Each lamp on an underwater robot has a round glass that must be held on its seal. Two lamps per robot, 80 of these parts a year.

Datum: the lamp body's front face, z 0, forward positive.
- Glass: 30 across, 5 thick, lying on the datum face over an O-ring of 1.5 cord in a groove 1.15 deep.
- Body: 41 across, with six M2 threads evenly spaced on 35.5. Stainless socket-head screws 16 long are to be used, and the threads are 5 deep.
- The reflector behind the glass is 21.6 across and throws a wide beam, which this part should cut as little as possible.
- At 30 bar the water presses the glass onto the body by itself.
- The lamp stands at the front corner and, when aimed down, meets walls first.
- Fresh and salt water.

Pressure seats the glass at depth, so this ring holds it near the surface and has to take the knocks. I turn it from 6061-T6 bar and drill it. Bare, it would pit in salt water beside the stainless screws, so it is anodised after drilling. The coat thickens the seat's floor and the ring's back face alike, so the seat keeps its depth. Where a wall scrapes the ring bare it can still pit, but that is away from the seal.

It is 44 across, and 12 long under the screw heads. A 16 mm screw then has 4 mm in the body's thread, and the glass lies 9.5 mm behind the front edge, where a wall can't reach it. The seat is 30.2 across and 0.05 deeper than the thickest glass of the batch, which I measure and enter in the program before I turn the rings; for a glass of 5 it is 5.05 deep. If it were only 5 deep, a ring would close on a glass slightly over 5 and not on the body, and the screws could crack the glass. Any glass more than 0.05 thinner than the thickest is left out. The glass then has 0.05 to 0.1 of play, and the O-ring keeps 0.25 to 0.3 of its 0.35 squeeze, at least a sixth of its cord. With much more play it could leak near the surface.

The opening is 24 at the glass, wider than the reflector, and holds the glass by 3 mm all round. From 1.5 mm in front of the glass it flares to 30 at the mouth, to let the wide beam out. It can't flare much further: the M2 heads start at 31.7 across. The six holes are 2.2. A groove 1.5 wide and 0.8 deep runs round the outside.

The screw heads stand 2 mm proud of the face they lie on, and on a plain ring a wall would meet them first. So a rim runs round outside them, 40 across inside and 2.5 high: the heads reach 39.3 across and lie 0.5 mm behind its edge. For the rim the ring is 3 mm wider than the body, and the robot's side plate, 23 mm from the lamp's axis, still clears it by 1 mm. The rim cuts no light: seen from the mouth's edge it lies 65 degrees off the axis, and under water no light leaves a flat glass at more than 49.

The part in CadQuery (millimetres):

```python
"""Lamp bezel. Anodised after drilling."""

import math
import cadquery as cq

BREAK = 0.5
BEZEL_D, BEZEL_L, BEZEL_MOUTH, BEZEL_GROOVE = 44, 12, (24, 30), (5, 1.5, 0.8)
BEZEL_RIM = (40, 2.5)  # across inside, high: it keeps walls off the screw heads
LAMP_PCD = 35.5
GLASS = (30, 5)  # across, thick: enter the thickest glass of the batch
BEZEL_SEAT_H = GLASS[1] + 0.05  # the ring closes on the body, not on the glass
BEZEL_SEAT_D, BEZEL_THROAT, BEZEL_HOLE = GLASS[0] + 0.2, GLASS[1] + 1.5, 2.2


def polar(radius, angle):
    return radius * math.cos(math.radians(angle)), radius * math.sin(math.radians(angle))


def section(*corners):
    """Half a section through (radius, z) corners, to be revolved about z."""
    return cq.Workplane("XZ").polyline(corners).close()


LAMP_SCREWS = [polar(LAMP_PCD / 2, 30 + 60 * k) for k in range(6)]

r, seat = BEZEL_D / 2, BEZEL_SEAT_D / 2
rim, front = BEZEL_RIM[0] / 2, BEZEL_L + BEZEL_RIM[1]
z, width, depth = BEZEL_GROOVE
bezel = (
    section((seat, 0), (r - BREAK, 0), (r, BREAK), (r, z), (r - depth, z), (r - depth, z + width), (r, z + width), (r, front - BREAK), (r - BREAK, front),
            (rim + BREAK, front), (rim, front - BREAK), (rim, BEZEL_L),
            (BEZEL_MOUTH[1] / 2, BEZEL_L), (BEZEL_MOUTH[0] / 2, BEZEL_THROAT), (BEZEL_MOUTH[0] / 2, BEZEL_SEAT_H), (seat, BEZEL_SEAT_H))
    .revolve(360, (0, 0, 0), (0, 1, 0))
    .copyWorkplane(cq.Workplane("XY", origin=(0, 0, front)))
    .pushPoints(LAMP_SCREWS)
    .hole(BEZEL_HOLE)
)

result = bezel
```
